Please design the seal between the two plastic shells of a control box that lies out in the rain all night. The air is at -25 to +40 °C, and the inside runs about 20 K warmer.

The lower shell has a groove 2.2 mm wide and 2.6 mm deep. A tongue on the upper shell, 1.5 mm wide and 1.2 mm high, enters it centrally until the rims meet. The screws must be able to close the rims fully.

Groove centreline, in mm from the middle of the box: it runs from x = -110.5 to +110.5 and is 89 wide. At x = -84 it steps in to 77 wide for the rest of that end. The corners have radii of 27 at the narrow end and 33 at the wide end. The steps have four bends of only 2 mm radius.

Assembly is by hand, at 20,000 boxes a year with one seal each.

With the rims closed, the tongue leaves 2.6 - 1.2 = 1.4 mm of height. A round section of 1.8 mm is then squeezed by 0.4 mm, or 22%. It drops into the 2.2 mm groove with 0.2 mm to spare on each side.

Rubber changes shape but hardly changes volume, so I check the filling too. The section has 2.54 mm² and the space under the tongue 2.2 × 1.4 = 3.08 mm², so it is 83% full. A 2 mm section has 3.14 mm². It would overfill that space and be forced up beside the tongue.

The material is silicone, which stays elastic at -25 °C and doesn't mind the warm inside. I mould it as a closed ring in the shape of the groove. Straight cord would spring out of the 2 mm bends and would need a joint, which could leak. The mould parts at mid-height, so any flash lies on the flanks and not on the two sealing faces.

The model, in build123d:

```python
"""Gasket."""

from functools import cache
from build123d import *

BOX_L = 225
BOX_W = 93
BOX_R = 29
BAND = 6
BAND_X = -86
BAND_R = 4
RIM = 4
GASKET_D = 1.8


def plan(inset, band):
    """Outline of the box's body, or of its band, at the seam."""
    grow = BAND if band else 0
    with BuildSketch() as outline:
        with Locations(((grow - BAND) / 2, 0)):
            RectangleRounded(BOX_L - BAND + grow - 2 * inset, BOX_W - 2 * (BAND - grow + inset), BOX_R + grow - inset)
    return outline.sketch


def band_plan(inset):
    with BuildSketch() as outline:
        add(plan(inset, True))
        with Locations((-BOX_L / 4, 0)):
            Rectangle(BOX_L / 2, BOX_W - 2 * inset)
    return outline.sketch


@cache
def seam_line(inset):
    """The area inside a line that follows the seam at that inset."""
    with BuildSketch() as area:
        add(band_plan(0))
        split(bisect_by=Plane.YZ.offset(BAND_X))
        fillet(area.vertices().group_by(Axis.X)[0], BAND_R)
        add(plan(0, False))
        offset(amount=-inset)
    return area.sketch


outline = seam_line(RIM / 2)
d = GASKET_D

path = outline.face().outer_wire()
with BuildPart() as ring:
    with BuildSketch(Plane(path @ 0, z_dir=path % 0)):
        Circle(d / 2)
    sweep(path=path)

result = ring.part
```
